The elbow motor of a robot arm drives a toothed belt whose tension must be adjustable. We need the plate that carries this motor. Datum: motor shaft, y toward the driven pulley 180 mm away.

The motor is 60 mm square and weighs 1.2 kg. It has a 50 mm pilot and four M5 screws, which come from its own side on a 70 circle at 45° and reach 5 mm past its flange. It hangs through a window in the arm, 67 mm high in y. Threads for M4 lie in pads beyond that window, at (±17, −43) and (±11, 43) mm.

The belt runs 19 to 28 mm above the pads, its strands 16 to 20 mm either side of the middle line. It pulls with up to about 120 N. Tension is set by hand with the cover off, and 4 mm of travel is enough. Indoors; 200 a year.

Moving the motor is the simplest way to tension this belt, so the plate slides along y in four slots. Each is 4.5 mm wide with 4 mm of travel. With the side open there is room to pull the motor by hand, and no jack screw is needed.

The plate is 6 mm 6061-T6, laser-cut, then bored and tapped. That thickness takes the 5 mm of M5 screw without letting it through. The 50.03 mm bore centres the motor.

The outline is 66 mm wide and 106 mm long, to reach the pads above and below the window. It narrows to 50 mm at the ends, where only the screws need metal. The upper pair of slots sits at ±11 mm, so a key reaches the 7 mm heads between the strands with the belt on. That matters because these screws are tightened after the belt is tensioned.

The model, in OpenSCAD:

```openscad
// J3 motor plate.

$fn = 96;
eps = 0.01;

CLEAR = 4.5;  // M4

LEAD = 0.5;
PILOT_PLAY = 0.03;

// AC servo motor: mounting face at z = 0, shaft along +z
pilot = 50;
pcd = 70;
m = 5;

// motor plates
PLATE = 6;
SLOT_TRAVEL = 4;
J3_PLATE_SPOTS = [[-17, -43], [17, -43], [-11, 43], [11, 43]];  // the upper pair lies between the strands of the belt

outline = [[-25, -53], [25, -53], [33, -30], [33, 30], [25, 53], [-25, 53], [-33, 30], [-33, -30]];
corner = 3;
slot_angle = 90;

// A machined seat with a lead-in at its mouth.
module bore(d, depth, lead = LEAD) {
    rotate_extrude($fn = 192)
        polygon([
            [0, -eps],
            [d / 2 + lead + eps, -eps],
            [d / 2, lead],
            [d / 2, depth + eps],
            [0, depth + eps]
        ]);
}

module slot(travel, d) {
    hull()
        for (x = [-travel / 2, travel / 2])
            translate([x, 0])
                circle(d = d);
}

// The screws that hold the motor on the plate
module motor_bolts() {
    for (a = [45 : 90 : 315])
        rotate([0, 0, a])
            translate([pcd / 2, 0, -eps])
                cylinder(d = m, h = PLATE + 2 * eps);
}

// The motor's seat; it slides in its slots to tension the belt
module motor_plate() {
    difference() {
        linear_extrude(PLATE)
            difference() {
                offset(r = corner)
                    offset(delta = -corner)
                        polygon(outline);
                for (spot = J3_PLATE_SPOTS)
                    translate(spot)
                        rotate(slot_angle)
                            slot(SLOT_TRAVEL, CLEAR);
            }
        bore(pilot + PILOT_PLAY, PLATE);
        motor_bolts();
    }
}

motor_plate();
```
